The control electronics of a field robot stand in an open box on its rear rack, under a separate rain roof. The box keeps mud and branches away from them.

- Datum: the middle of the box's underside, on two steel slats. M6 studs pass through at x = ±200, y = ±120 mm.
- A rigid equipment tray, 418 × 278 mm, lies on the floor; the studs clamp it through the floor to the slats. Its one drain hole, 16 mm wide, is at x = -20, y = 0.
- The roof is 462 × 320 mm, 241 mm above the datum, with side skirts that hang down to 201 mm. The rim must stand above the roof.
- Three cable grommets for 25 mm holes sit at y = -120, x = -165, -130 and -62.
- Rain that runs off the roof must leave the box.
- The front of a rack rail lies 215 mm behind the datum, 50 mm up. The box must lift out past it.
- Sun, -5 to 40 °C. 40 a year.

Tray and studs carry the weight straight into the slats, so the box only has to shield. Vacuum-formed HDPE with a 3 mm wall does that: it is tough in the cold, and the tool is cheap enough for 40 a year. The sheet must be a UV-stabilised grade, as plain HDPE turns brittle in the sun.

The walls lean out by about 4°, from 450 × 310 mm at the foot, so that the box leaves its tool. The flat part of the floor just holds the tray, and the lean leaves about 5 mm beside the roof's skirts. The rim is 322 mm high, 80 mm above the roof.

An open formed box is weak at its rim. The top 50 mm therefore step out into a band, about 530 × 390 mm, which stiffens the edge. It still ends some 20 mm ahead of the rail behind, so the box lifts straight out.

The stud holes are 8 mm wide, to allow for growth in heat. Three 16 mm holes along the middle are there to drain the floor. The middle one meets the tray's own hole. The outer two, at x = ±213 mm, take the rain that runs down beside the tray. They reach from 205 to 221 mm and the tray ends at 209 mm, so 12 mm of their width stays open. At ±205 mm the tray would cover all but a slit 4 mm wide, which leaves can block. So far out, the holes run into the rounded foot of the wall, and are cut straight up from below.

The model, in CadQuery:

```python
"""Crate."""

import cadquery as cq

SKIN = 3
PANEL_HOLE = 8
DRAIN_HOLE = 16
CRATE_TOP = (530, 390)
CRATE_FOOT = (450, 310)
CRATE_HIGH = 322
CRATE_BAND = 50
CRATE_BOLTS = [(x, y) for x in (-200, 200) for y in (-120, 120)]
TRUNK_HOLE = 25
TRUNK_HOLES = [(x, -120) for x in (-130, -165, -62)]
CRATE_DRAINS = [(x, 0) for x in (-213, -20, 213)]  # the outer two open beside the tray, which ends at 209


def hull(low, high, radius):
    """Faceted body between two rings of corner points, with all edges rounded."""
    sides = [[low[i - 1], low[i], high[i], high[i - 1]] for i in range(len(low))]
    faces = [
        cq.Face.makeFromWires(cq.Wire.makePolygon([cq.Vector(*p) for p in points], close=True))
        for points in [low, high] + sides
    ]
    core = cq.Solid.makeSolid(cq.Shell.makeShell(faces))
    return cq.Workplane("XY", obj=core).shell(radius).union(core)


def crate_form(wall=0):
    def ring(size, z):
        x, y = size[0] / 2 - 16, size[1] / 2 - 16
        return [(x, y, z), (-x, y, z), (-x, -y, z), (x, -y, z)]

    wide, deep = CRATE_TOP
    tub = hull(ring(CRATE_FOOT, 16), ring((wide - 34, deep - 34), CRATE_HIGH), 16 - wall)
    band = hull(
        ring((wide - 5, deep - 5), CRATE_HIGH - CRATE_BAND + 16),
        ring((wide + 3, deep + 3), CRATE_HIGH + 20),
        16 - wall,
    )
    return tub.union(band)


above = cq.Workplane("XY", origin=(0, 0, CRATE_HIGH)).box(600, 460, 50, centered=(True, True, False))

result = (
    crate_form()
    .cut(above)
    .cut(crate_form(SKIN))
    .pushPoints(CRATE_BOLTS)
    .circle(PANEL_HOLE / 2)
    .cutBlind(5)
    .pushPoints(TRUNK_HOLES)
    .circle(TRUNK_HOLE / 2)
    .cutBlind(5)
    .pushPoints(CRATE_DRAINS)
    .circle(DRAIN_HOLE / 2)
    .cutBlind(14)  # up through the rounded foot of the wall
)
```
